Most of the electrics of a battery workboat, up to 6 kg with cables, sit on one removable floor under a sheet-metal bridge. X runs forward from the middle of the stern crossmember, Y to port from the centreline, heights up from the crossmembers' tops. The stern crossmember is 80 mm wide; the next one, 40 mm wide, has its middle at X 485. The floor rests on these and takes M6 screws at X 19, Y −35 and 100 (shared with a switch panel's foot), and at X 485, Y ±160. The bridge is 364 mm wide inside and is screwed on at X 58 and 604, height 23. The deck's opening ends at X 623. A lamp bracket needs two M5 threads at X 25, Y −108 ± 24, height 53, and a 22 mm cable hole at height 25. Mount two speed controllers (104 mm screw pitch), two fuse blocks (76), a contactor (68), a shunt (112), a logic fuse (62), a computer (70 × 176) and a control box (126 × 96). Two 22 mm holes pass the battery leads. Salt air; 25 a year.

One folded sheet can be floor, cable support and fixing for the bridge at once. It is 3 mm 5052-H32, laser-cut so that every hole comes from one program, then folded and anodised.

The side walls are 50 mm high and stiffen the floor across the 425 mm between the crossmembers. Clinch nuts in them take the bridge's screws. They stand 363 mm apart outside, 1 mm less than the bridge's inside width. At the full 364 mm no gap would be left for paint or for folds that are half a millimetre out, and the bridge would have to be forced on. Now it slips over them, and its screws close the half millimetre on each side. A short aft wall, 68 mm high, carries the lamp bracket and the cable hole. Beside it a tongue reaches aft to X 6, under the switch panel's foot.

The units are screwed down from above into eighteen M4 clinch nuts, so any of them can be changed without lifting the tray. The control box gets four plain holes for its mounts. Eleven pairs of slots leave bridges in the floor for cable ties, which need no extra parts. Two 22 mm holes with grommets pass the battery leads.

CAD program (CadQuery, mm):

```python
"""Equipment tray. X and Y are the brief's; the crossmembers' tops, its height 0, lie at Z = 812 (FRAME_TOP)."""

import math
import cadquery as cq

FRAME_TOP = 812
MID_X = 485
SHEET = 3
BEND_R = 4
DECK_Z = FRAME_TOP + SHEET
ROOF_X0 = 25
BRIDGE_Y = 185
BRIDGE_LEGS = (115, 528, 620)
BRIDGE_SCREWS = [(58, 835), (604, 835)]
CASE_BOSS = 14
STALK_Y = -108
STALK_FOOT = (86, 30)
STALK_FOOT_Z = 865
STALK_PITCH = 48
BRIDGE_GAP = 0.5  # on each side, for paint and the scatter of the folds; the bridge's screws close it
TRAY_Y, TRAY_WALL_Z, TRAY_X0, TRAY_X1 = BRIDGE_Y - SHEET - BRIDGE_GAP, 862, 6, BRIDGE_LEGS[2]
TRAY_SLOTS, TRAY_SLOT, TRAY_HOLE_PITCH = (173, 265, 391, 518), (14, 5), 12  # each slot has three holes ahead of it
PANEL_Y = (-62, 170)
PANEL_SCREWS, TRAY_SCREWS = [(19, -35), (19, 100)], [(MID_X, -160), (MID_X, 160)]
ESC_X = 215
ESC_Y = (52, 148)
ESC_PITCH = 104
CONTROL = (205, -100)
CONTROL_BOX = (140, 110, 58)
FUSE_BLOCKS, FUSE_PITCH = [(355, -146), (340, 112)], 76
CONTACTOR, CONTACTOR_PITCH = (420, 32), 68
SHUNT, SHUNT_PITCH = (385, -35), 112
LOGIC_FUSE, LOGIC_PITCH = (335, 25), 62
COMPUTER = (560, -55)
COMPUTER_HOLES = (70, 176)
PACK_GROMMETS = [(442, -150), (442, -85)]
TIE_BRIDGES = [(360, -98, 90), (320, 160, 45), (425, 85, 30), (440, -10, 0), (306, -52, 0), (195, 5, 90), (185, 100, 90), (305, 68, 60),
               (294, -112, 0), (245, -18, 90), (160, -18, 90)]  # x, y, angle
CLEAR = {4: 4.5, 6: 6.6}
CLINCH = {4: (5.4, 7.9, 2), 5: (6.4, 8.7, 2), 6: (8.7, 11, 4)}  # shank, body, height
SIDES = (-1, 1)  # starboard, port


def pair(at, pitch):
    return [(at[0] + s * pitch / 2, at[1]) for s in SIDES]


def four(at, size):
    return [(at[0] + a * size[0] / 2, at[1] + b * size[1] / 2) for a in SIDES for b in SIDES]


def flange(plane, height, length):
    """A wall with its bend. The plane's origin is the sharp outer corner, its X points into the tray and its Y up the wall."""
    back = BEND_R + SHEET
    outer, inner = back - back * math.sqrt(0.5), back - BEND_R * math.sqrt(0.5)
    return (
        cq.Workplane(plane)
        .moveTo(back, 0)
        .threePointArc((outer, outer), (0, back))
        .lineTo(0, height)
        .lineTo(SHEET, height)
        .lineTo(SHEET, back)
        .threePointArc((inner, inner), (back, SHEET))
        .close()
        .extrude(length)
    )


UNIT_FEET = [
    *[foot for y in ESC_Y for foot in pair((ESC_X, y), ESC_PITCH)],
    *[foot for at in FUSE_BLOCKS for foot in pair(at, FUSE_PITCH)],
    *pair(CONTACTOR, CONTACTOR_PITCH),
    *pair(SHUNT, SHUNT_PITCH),
    *pair(LOGIC_FUSE, LOGIC_PITCH),
    *four(COMPUTER, COMPUTER_HOLES),
]
STALK_GROMMET = (STALK_Y, 837)
STALK_SCREWS = pair((STALK_Y, STALK_FOOT_Z), STALK_PITCH)

z, step_y, wall_top = FRAME_TOP, PANEL_Y[0] - 4, STALK_FOOT_Z + STALK_FOOT[1] / 2
y0, y1 = 8 - TRAY_Y, step_y - 8
back = BEND_R + SHEET
deck_y = TRAY_Y - back
relief_x, relief_y = ROOF_X0 + back + 1.5 * SHEET, y1 + 1.5 * SHEET

# deck with its tongue and the relief beside the aft wall
deck = (
    cq.Workplane("XY", origin=(0, 0, z))
    .polyline([
        (ROOF_X0 + back, -deck_y), (TRAY_X1, -deck_y), (TRAY_X1, deck_y), (ROOF_X0, deck_y),
        (ROOF_X0, PANEL_Y[1] - 8), (TRAY_X0, PANEL_Y[1] - 8), (TRAY_X0, PANEL_Y[0]), (ROOF_X0, PANEL_Y[0]),
        (ROOF_X0, relief_y), (relief_x, relief_y), (relief_x, y1), (ROOF_X0 + back, y1),
    ])
    .close()
    .extrude(SHEET)
    .edges("|Z and <X")
    .fillet(4)
    .edges("|Z")
    .edges(cq.selectors.BoxSelector((relief_x - 0.5, y1 - 0.5, z), (relief_x + 0.5, relief_y + 0.5, DECK_Z)))
    .fillet(SHEET / 2)
)

# walls
aft_wall = (
    flange(cq.Plane((ROOF_X0, y1, z), (1, 0, 0), (0, -1, 0)), wall_top - z, y1 - y0)
    .edges("|X and >Z")
    .fillet(5)
)
port_wall = (
    flange(cq.Plane((TRAY_X1, TRAY_Y, z), (0, -1, 0), (-1, 0, 0)), TRAY_WALL_Z - z, TRAY_X1 - ROOF_X0 - 8)
    .edges("|Y and >Z")
    .fillet(4)
)
tray = deck.union(aft_wall).union(port_wall).union(port_wall.mirror("XZ"))

# side walls: slots, holes and the bridge's screws
sides = cq.Workplane("XZ")
slot_z = BRIDGE_SCREWS[0][1]
tray = (
    tray.copyWorkplane(sides)
    .pushPoints([(x, slot_z) for x in TRAY_SLOTS])
    .slot2D(*TRAY_SLOT, 90)
    .cutThruAll()
    .copyWorkplane(sides)
    .pushPoints([(x + k * TRAY_HOLE_PITCH, slot_z) for x in TRAY_SLOTS for k in (1, 2, 3)])
    .circle(TRAY_SLOT[1] / 2)
    .cutThruAll()
    .copyWorkplane(sides)
    .pushPoints(BRIDGE_SCREWS)
    .circle(CLINCH[6][0] / 2)
    .cutThruAll()
)

# aft wall: the stalk's screws and grommet
aft = cq.Workplane("YZ", origin=(ROOF_X0 + SHEET, 0, 0))
tray = (
    tray.copyWorkplane(aft)
    .pushPoints(STALK_SCREWS)
    .hole(CLINCH[5][0], SHEET)
    .copyWorkplane(aft)
    .pushPoints([STALK_GROMMET])
    .hole(22, SHEET)
)

# deck: tie bridges, screws, feet and grommets
top = cq.Workplane("XY", origin=(0, 0, DECK_Z))
for x, y, angle in TIE_BRIDGES:
    tray = (
        tray.copyWorkplane(top)
        .transformed(rotate=(0, 0, angle), offset=(x, y, 0))
        .pushPoints(pair((0, 0), 12))
        .slot2D(10, 4, 90)
        .cutBlind(-SHEET)
    )
for places, d in (
    (PANEL_SCREWS + TRAY_SCREWS, CLEAR[6] + 0.4),
    (UNIT_FEET, CLINCH[4][0]),
    (four(CONTROL, (CONTROL_BOX[0] - CASE_BOSS, CONTROL_BOX[1] - CASE_BOSS)), CLEAR[4]),
    (PACK_GROMMETS, 22),
):
    tray = tray.copyWorkplane(top).pushPoints(places).hole(d, SHEET)

result = tray
```
